A servo's output shaft carries 0.333 N m from its gear wheel up to the steering horn. With z = 0 at the wheel's underside, the neighbours are: the wheel, 2.0 mm thick, with a 4.0 mm bore and hard serrations that bite into the shaft; a ball bearing of 4.0 mm bore from z = 2.8 to 4.8, with an inner ring 4.8 mm across; and a cover whose 4.2 mm hole ends at z = 6.1. From below, a hard 1.51 mm pin is pressed in and ends at z = 3.0; its last 0.5 mm tapers to 1.11 mm. The horn has 15 teeth on 3.95 mm and an M2 screw. The shaft may reach z = 11. Horns are pushed on with 30 N, and pulls must go into the bearing's inner ring. The shop has no tool to hob or broach the horn teeth. Quantity: 200,000 a year.

The shaft must be soft enough for the wheel's serrations to bite, and easy to tap and mill. Free-cutting brass C360, turned from bar, does all three, and turning the seats in one chucking keeps them in line.

The spigot is 4.08 mm, so the serrations sink in 0.04. Above it a 4.7 mm hub stops the wheel and ends 0.15 mm under the bearing; a pull brings it against the inner ring only. The neck is 4.0 mm.

The horn teeth are left between 15 milled flutes, 0.2 mm deep with round bottoms, which run out in a 3.5 mm groove. That groove, with the M2 thread inside, is the weakest section: 333 / 7.5 mm³ = 44 MPa in shear. The thread is 4 mm deep. From below, a 1.5 mm reamed socket grips the pin, which stops on a flat floor and so passes on the push from a horn. The reaming goes to z = 2.7, where the pin's taper is down to 1.35 mm and clears the 1.4 mm drilled hole beyond. If it ended at z = 2.55, where the taper is still 1.47 mm across, that hole would catch the pin 0.09 mm short of the floor.

The part in CadQuery (millimetres):

```python
"""Output shaft. From below: the spigot for the wheel, the hub between wheel and bearing, the bearing's seat, a groove and the spline."""

import cadquery as cq

CASE_H = 24.0
DECK_Z = 14.7
LOBE_WALL = 0.8
PAD_H = 0.1
BEARING_BORE = 4.0
BEARING_W = 2.0
BEARING_Z = CASE_H - LOBE_WALL - BEARING_W
FACE_2 = 0.6
FACE_3 = 0.9
FACE_4 = 1.2
OUTPUT_FACE = 2.0
WHEEL_GAP = 0.3
GEAR_END_PLAY = 0.15
GEAR_2_Z = DECK_Z + PAD_H
GEAR_3_Z = GEAR_2_Z + FACE_2 + WHEEL_GAP
GEAR_4_Z = GEAR_3_Z + FACE_3 + WHEEL_GAP
OUTPUT_Z = GEAR_4_Z + FACE_4 + WHEEL_GAP
SOCKET_D, SOCKET_L, SOCKET_DRILL_D, SOCKET_REAM_L, SOCKET_SINK_D = 1.5, 3.0, 1.4, 2.7, 1.7  # reamed until the pin's taper clears the drilled hole
SPIGOT_D, SPIGOT_PRESS, SPIGOT_CHAMFER, HUB_D = 4.0, 0.08, 0.3, 4.7
NECK_D, TIP_Z = BEARING_BORE, 28.0
OUTPUT_H = TIP_Z - OUTPUT_Z
HUB_H = BEARING_Z - GEAR_END_PLAY - OUTPUT_Z
SPLINE_D, SPLINE_L, SPLINE_TEETH, SPLINE_CHAMFER = 3.95, 2.7, 15, (0.5, 0.3)
RELIEF_D, RELIEF_DROP, RELIEF_FLANK = 3.5, 2.55, 0.3  # the groove under the teeth
FLUTE_D, FLUTE_DEPTH = 1.0, 0.2  # flutes with a round bottom
FLUTE_R = SPLINE_D / 2 - FLUTE_DEPTH + FLUTE_D / 2
HORN_THREAD, HORN_PITCH, HORN_THREAD_L, HORN_DRILL_L, HORN_SINK_D = 2.0, 0.4, 4.0, 5.2, 2.5

along, across = SPLINE_CHAMFER
spigot_r, spline_r, groove_z = (SPIGOT_D + SPIGOT_PRESS) / 2, SPLINE_D / 2, OUTPUT_H - RELIEF_DROP
shaft = (
    cq.Workplane("XZ")
    .polyline([
        (0, 0), (spigot_r - SPIGOT_CHAMFER / 2, 0), (spigot_r, SPIGOT_CHAMFER), (spigot_r, OUTPUT_FACE),
        (HUB_D / 2, OUTPUT_FACE), (HUB_D / 2, HUB_H), (NECK_D / 2, HUB_H),
        (NECK_D / 2, groove_z - RELIEF_FLANK), (RELIEF_D / 2, groove_z), (spline_r, groove_z + RELIEF_FLANK),
        (spline_r, OUTPUT_H - along), (spline_r - across, OUTPUT_H), (0, OUTPUT_H),
    ])
    .close()
    .revolve(360, (0, 0, 0), (0, 1, 0))
)
shaft = (
    shaft
    .faces(">Z").workplane()
    .polarArray(FLUTE_R, 0, 360, SPLINE_TEETH)
    .circle(FLUTE_D / 2)
    .cutBlind(-SPLINE_L)
    .faces(">Z").workplane()
    .cskHole(HORN_THREAD, HORN_SINK_D, 90, HORN_THREAD_L)
    .faces(">Z").workplane()
    .hole(HORN_THREAD - HORN_PITCH, HORN_DRILL_L)
)
# Reamed socket for the pin, which stops on its flat floor
shaft = (
    shaft
    .faces("<Z").workplane()
    .cskHole(SOCKET_D, SOCKET_SINK_D, 90, SOCKET_REAM_L)
    .faces("<Z").workplane()
    .hole(SOCKET_DRILL_D, SOCKET_L)
)

result = shaft
```
